Electronics leave a patrol robot through an opening in its sloping nose, and this panel closes it flush with a 4.5 mm plastic body. The opening is 344 mm wide, and its corners are rounded by 3.5 mm. It runs from 236 to 532 mm above the ground, upright below and leaning back 37° above, with a bend of 150 mm radius whose tangents meet at 302 mm. An aluminium frame behind takes four M4 screws 157 mm either side of the middle, two 261 mm above the ground and two 266 mm up the slope from that meeting point. Four push-in distance sensors of 22 mm diameter sit 124 mm either side, 72 and 246 mm up the slope. A foam gasket presses outward, and separate ribs will be cemented behind. The panel needs a handhold, and must stand 40 K of heating or cooling. Output is 100 a year.

A curved panel of this size, 100 times a year, suits vacuum forming: one simple tool gives the slope, the bend and the handhold together. I use ABS, which forms easily, takes paint, and bonds to cemented ribs and sensors. At 4.5 mm it matches the body's wall.

The outline is routed to leave a gap of 1.5 mm round the opening. Its corners are rounded by 2 mm, which keeps at least 1.4 mm there too; square ones would come within 0.7 mm of the opening's rounded ones. The handhold is a pocket of 106 x 27 mm, 12 mm deep, high on the slope. Its walls lean by 8°, so that it leaves the tool.

ABS grows about 57 millionths per kelvin more than the aluminium frame. Over 157 mm and 40 K that is 0.36 mm sideways at each screw, and about as much along the slope. The screw holes are therefore 6 mm for M4, which gives 1 mm all round, and washers cover them. The four sensor holes are a plain 22 mm.

CAD program (CadQuery, mm):

```python
"""Front panel."""

import math
import cadquery as cq

WALL = 4.5
DRAFT = 1.2
SKIRT_Z = 165
DECK_Z = 568
NOSE_Y, KNEE_Z, KNEE_R, SLOPE = -282, 302, 150, 37
TAIL_Y = 584
PANEL_GAP = 1.5
PANEL_W = 344
PANEL_Z0 = 236
PANEL_Z1 = 532
PANEL_R = 3.5  # the opening's corners
PANEL_SCREW_X, PANEL_SCREW_UP, PANEL_SCREW_TURN = 157, 266, 4  # up the slope from the knee; degrees round the knee
COVER_HOLE = 6  # the M4 screws have room for 40 K either way, under their washers
RANGER_X, RANGER_UP, RANGER_D = 124, (72, 246), 22
PANEL_GRIP = (0, 458, 106, 22)
GRIP_DEEP = 12


def sin(degrees):
    return math.sin(math.radians(degrees))


def cos(degrees):
    return math.cos(math.radians(degrees))


def tan(degrees):
    return math.tan(math.radians(degrees))


KNEE_Y = NOSE_Y + (KNEE_Z - SKIRT_Z) * tan(DRAFT)
BROW_Y = KNEE_Y + (DECK_Z - KNEE_Z) * tan(SLOPE)
FRONT = cq.Plane((0, KNEE_Y, KNEE_Z), (1, 0, 0), (0, -cos(SLOPE), sin(SLOPE)))  # the sloping front, seen from outside


def knee_point(turn):
    """The (y, z) on the front's outside, so many degrees up round the knee."""
    reach = KNEE_R * tan((SLOPE - DRAFT) / 2)
    y = KNEE_Y - reach * sin(DRAFT) + KNEE_R * cos(DRAFT)
    z = KNEE_Z - reach * cos(DRAFT) - KNEE_R * sin(DRAFT)
    return y - KNEE_R * cos(turn), z + KNEE_R * sin(turn)


def side_view(inset):
    view = (
        cq.Workplane("YZ")
        .moveTo(NOSE_Y, SKIRT_Z)
        .lineTo(TAIL_Y, SKIRT_Z)
        .lineTo(TAIL_Y, DECK_Z)
        .lineTo(BROW_Y, DECK_Z)
        .lineTo(*knee_point(SLOPE))
        .threePointArc(knee_point((SLOPE + DRAFT) / 2), knee_point(DRAFT))
        .close()
    )
    return view.offset2D(-inset) if inset else view


def grip(length, height, inset):
    """The hollow of a finger grip, down from z = 0; with an inset, its back in a sheet of that thickness."""
    mouth = (
        cq.Sketch()
        .rect(length + 8 + 2 * inset, height + 8 + 2 * inset)
        .vertices()
        .fillet(10 + inset)
    )
    return (
        cq.Workplane(cq.Plane((0, 0, 30), (1, 0, 0), (0, 0, -1)))
        .placeSketch(mouth)
        .extrude(30 + GRIP_DEEP + inset, taper=8)
        .faces("<Z")
        .edges()
        .fillet(2 + inset)
    )


def front_skin(inset):
    """All that lies behind the front at that depth, with the grip sunk in it."""
    place = FRONT.location * cq.Location((PANEL_GRIP[0], (PANEL_GRIP[1] - KNEE_Z) / cos(SLOPE), 0))
    hollow = grip(PANEL_GRIP[2], PANEL_GRIP[3] / cos(SLOPE), inset).val().moved(place)
    skin = side_view(inset).extrude(PANEL_W / 2 + 30, both=True).cut(cq.Workplane(obj=hollow))
    # the grip's rim is the only opening within a face
    rim = skin.faces().filter(lambda f: len(f.innerWires()) > 0).val().innerWires()[0]
    return skin.newObject(rim.Edges()).fillet(WALL + 1.5 - inset)


panel = front_skin(0).cut(front_skin(WALL))
panel = panel.intersect(
    cq.Workplane("XY", origin=(0, -200, PANEL_Z0 + PANEL_GAP))
    .box(PANEL_W - 2 * PANEL_GAP, 400, 400, centered=(True, True, False))
)

# the top edge is square to the slope
top = FRONT.toWorldCoords((0, (PANEL_Z1 - PANEL_GAP - KNEE_Z) / cos(SLOPE), 0))
panel = panel.cut(
    cq.Workplane(cq.Plane(top, (1, 0, 0), FRONT.zDir))
    .box(400, 400, 400, centered=(True, False, True))
)

panel = (
    panel.edges()
    .filter(lambda e: e.Length() < 5 and abs(e.Center().x) > PANEL_SCREW_X)
    .fillet(PANEL_R - PANEL_GAP)  # the corners follow the opening's
)

KNEE = cq.Plane((0, *knee_point(PANEL_SCREW_TURN)), (1, 0, 0), (0, -cos(PANEL_SCREW_TURN), sin(PANEL_SCREW_TURN)))

panel = (
    panel.copyWorkplane(cq.Workplane(FRONT))
    .pushPoints([(x, PANEL_SCREW_UP) for x in (-PANEL_SCREW_X, PANEL_SCREW_X)])
    .hole(COVER_HOLE, 8)
    .copyWorkplane(cq.Workplane(KNEE))
    .pushPoints([(x, 0) for x in (-PANEL_SCREW_X, PANEL_SCREW_X)])
    .hole(COVER_HOLE, 8)
    .copyWorkplane(cq.Workplane(FRONT))
    .pushPoints([(x, up) for x in (-RANGER_X, RANGER_X) for up in RANGER_UP])
    .hole(RANGER_D, 8)
)

result = panel
```
